A satellite antenna with a built-in compass has to sit above the other electronics in a drone's nose bay. Give it something to stand on.

The antenna is a disc of 62 mm diameter, weighs 45 g and is stuck down with an adhesive pad. Put its centre at zero. Four M3 threaded pillars end at one level, at 48 mm left and right and 31 mm fore and aft. The antenna's 3 mm cable comes up from below, 51 mm aft of zero, and must pass freely. The part must not disturb the compass or the radio signals. The bay is covered but can get damp and warm, and it shakes with the rotors. 3,000 a year.

The compass rules out steel, and a metal sheet right under the antenna would affect its reception. I use phenolic laminate: it is neither magnetic nor conductive, and it stays flat when warm.

The load is only 45 g, and the pillars already stand level, so a flat sheet is enough. At 2 mm it needs no ribs or folded edges, and it is simply cut to outline with its holes.

The tray measures 112 × 78 mm. That puts 8 mm of material between each hole's centre and the nearest edges, and gives the whole 62 mm disc a flat seat between the screws. The aft edge lies 39 mm from the centre, so the cable rises 10.5 mm clear behind it and needs no slot.

The four holes are 3.4 mm, loose enough on M3 to take up small errors in the pillars' positions. The corners have a 6 mm radius, so they don't chafe cables.

CAD program (build123d, mm):

```python
"""Antenna tray. The brief's zero, the antenna's centre, lies at x = 0, y = -217 here; aft is +y, and the underside is at z = 0."""

from functools import cache
from build123d import *

CLEAR_3 = 3.4
SHEET = 2
STANDOFFS = [(x, y) for x in (-48, 48) for y in (-248, -186)]


def outline(points, plane=Plane.XY, radius=0.0):
    """A polygon on a plane, with its corners rounded."""
    area = sum(a[0] * b[1] - a[1] * b[0] for a, b in zip(points, [*points[1:], points[0]]))
    with BuildSketch(plane) as sketch:
        Polygon(*(points if area > 0 else points[::-1]), align=None)
        if radius:
            fillet(sketch.vertices(), radius)
    return sketch.sketch


def symmetric(half):
    """A closed outline from its right half."""
    return [*half, *((-x, y) for x, y in half[::-1] if x)]


TRAY_PLAN = symmetric([(56, -256), (56, -178)])
PLATE_CORNER = 6


def avionics_sheet(plan):
    with BuildPart() as plate:
        with BuildSketch():
            add(outline(plan, radius=PLATE_CORNER))
            with Locations(*STANDOFFS):
                Circle(CLEAR_3 / 2, mode=Mode.SUBTRACT)
        extrude(amount=SHEET)
    return plate.part


@cache
def make_antenna_tray():
    return avionics_sheet(TRAY_PLAN)


result = make_antenna_tray()
```
